Two of these hold a gate's housing to its post clamps, one at the foot and one, upside down, at the top. Each must let the housing be set on or the bracket be dropped in, with no tool, and then resist the mesh's pull away from the post.

Datum: clamp face x = 0, its two M4 screws on the line z = 0 at y = ±10. The housing's back is at x = 2.65, so nothing, screw heads included, may stand further out behind it.

The housing's end piece has a notch in its back, 37 mm wide. It rests on the bracket at z = -12.5. Its floor has a slot 36.6 mm wide, centred at x = 10.4 and 3.1 mm across. That floor lies at z = -7.5 to -5 at the foot, and at z = -10.5 to -8 at the top.

Pull: normally 200 N each toward +x; allow for 400 N on one. Indoor use. We need 120,000 a year.

With only 2.65 mm behind the housing, the bracket has to be thin and strong, so it is 2.5 mm mild steel. At 120,000 a year a progressive die pierces and folds it. It is blackened, as it is mostly hidden.

The shape is a hook 36 mm wide: a 34 mm leg against the clamp, a floor under the end piece, and a 10 mm lip that rises through the slot. The housing drops over the lip, and the lip takes the pull.

The worst section is at the screws. At the top the pull acts 9.25 mm from them, and the countersinks leave 18 mm of width. So 400 × 9.25 / (18 × 2.5² / 6) ≈ 197 MPa, below the 235 MPa yield; the usual 200 N gives half that.

The screws are countersunk to sit flush. The 6 mm bore under each 9 mm countersink leaves a 1 mm land instead of a sharp edge. Bends have a 2 mm inner radius, and the free corners are rounded 3 mm.

CAD program (CadQuery, mm):

```python
"""Bracket."""

import cadquery as cq

M4_SINK = 9
CAP_H = 26
BASE_END = 33
BRACKET_T, BRACKET_W, BRACKET_H, BRACKET_GAP, BRACKET_R = 2.5, 36, 34, 6.5, 2
BRACKET_Y = 10
BRACKET_BORE = 6
BRACKET_CORNER = 3
BRACKET_Z, BRACKET_HOLE = 16, 15  # from the open end of the housing's end piece to the outside of the bracket's floor, and on to the bracket's holes
BRACKET_LIP = CAP_H - BRACKET_Z
BRACKET_SCREWS = [(BASE_END - BRACKET_Z - BRACKET_HOLE, y) for y in (-BRACKET_Y, BRACKET_Y)]

# a steel hook: x = 0 is its mounting face, z = 0 the outside of its floor
t, far = BRACKET_T, BRACKET_GAP + 2 * BRACKET_T
r = BRACKET_R + t
bracket = (
    cq.Workplane("XZ", origin=(0, BRACKET_W / 2, 0))
    .moveTo(0, BRACKET_H)
    .lineTo(0, r)
    .tangentArcPoint((r, 0), relative=False)
    .lineTo(far - r, 0)
    .tangentArcPoint((far, r), relative=False)
    .lineTo(far, BRACKET_LIP)
    .lineTo(far - t, BRACKET_LIP)
    .lineTo(far - t, r)
    .tangentArcPoint((far - r, t), relative=False)
    .lineTo(r, t)
    .tangentArcPoint((t, r), relative=False)
    .lineTo(t, BRACKET_H)
    .close()
    .extrude(BRACKET_W)
)
bracket = (
    bracket.edges("|X")
    .filter(lambda e: e.Center().z > BRACKET_LIP - 1)
    .fillet(BRACKET_CORNER)
)
bracket = (
    bracket.copyWorkplane(cq.Workplane("YZ", origin=(t, 0, BRACKET_HOLE)))
    .pushPoints([(y, 0) for _, y in BRACKET_SCREWS])
    .cskHole(BRACKET_BORE, M4_SINK, 90, depth=t + 1)
)

result = bracket
```
